Seven cables and hoses pass through a steel tube in a robot's turning axis and rub on its ends as the robot swings 340°. We need a smooth mouth for each end of the tube.

The tube has a 50 mm bore and 55 mm outside diameter. Inside, a groove of 51.1 mm diameter runs from 5.8 to 11.8 mm from each end. The mouth may project 15 mm and must stay inside a 58 mm circle. Leave at least 42 mm free for the cables.

It must stay in place from −20 to 45 °C while the cables drag on it, and a fitter should be able to put it in by hand press. Quantity: 4,000 a year, two per robot.

Cable jackets slide on this part, so it is acetal, turned from rod. The bore is 44 mm and opens to 50 mm at the outer end, which keeps the cables off the steel edge.

A plain press fit would not last. Over 40 °C of cooling, acetal shrinks about 50 × 98 × 10⁻⁶ × 40 = 0.2 mm more than steel, while the neck is only 0.1 mm tight. A barb of 50.7 mm diameter therefore snaps into the tube's groove. Even when cold it is about 50.5 mm across and cannot pass the 50 mm bore.

The barb's nose tapers to 49.5 mm so that it starts easily. Pressing it in squeezes the ring by 0.7 / 50.7 = 1.4 %, which acetal springs back from. A 54 mm collar, 8 mm long, stops against the tube's end.

CAD program (OpenSCAD, mm):

```openscad
// Bell mouth.

$fn = 180;

LEAD = 0.5;
TUBE_D = 55;
TUBE_BORE = 50;
BARB = 0.35;
BARB_NECK = 6;
BELL_NECK = TUBE_BORE + 0.1;
EDGE = 0.4;  // edge break

// (diameter, z)
outside = [
    [TUBE_BORE - LEAD, -14],
    [TUBE_BORE + 2 * BARB, -8],
    [TUBE_BORE + 2 * BARB, -BARB_NECK],
    [BELL_NECK, -BARB_NECK],
    [BELL_NECK, 0],
    [TUBE_D - 1 - 2 * EDGE, 0],
    [TUBE_D - 1, EDGE],
    [TUBE_D - 1, 8 - EDGE],
    [TUBE_D - 1 - 2 * EDGE, 8]
];
inside = [[50, 8], [46, 5], [44, 0], [44, -12], [48, -14]];  // the harness bears on these, clear of the steel

// A full body of revolution through (diameter, z).
module turned(points) {
    rotate_extrude()
        polygon([for (p = points) [p[0] / 2, p[1]]]);
}

turned(concat(outside, inside));
```
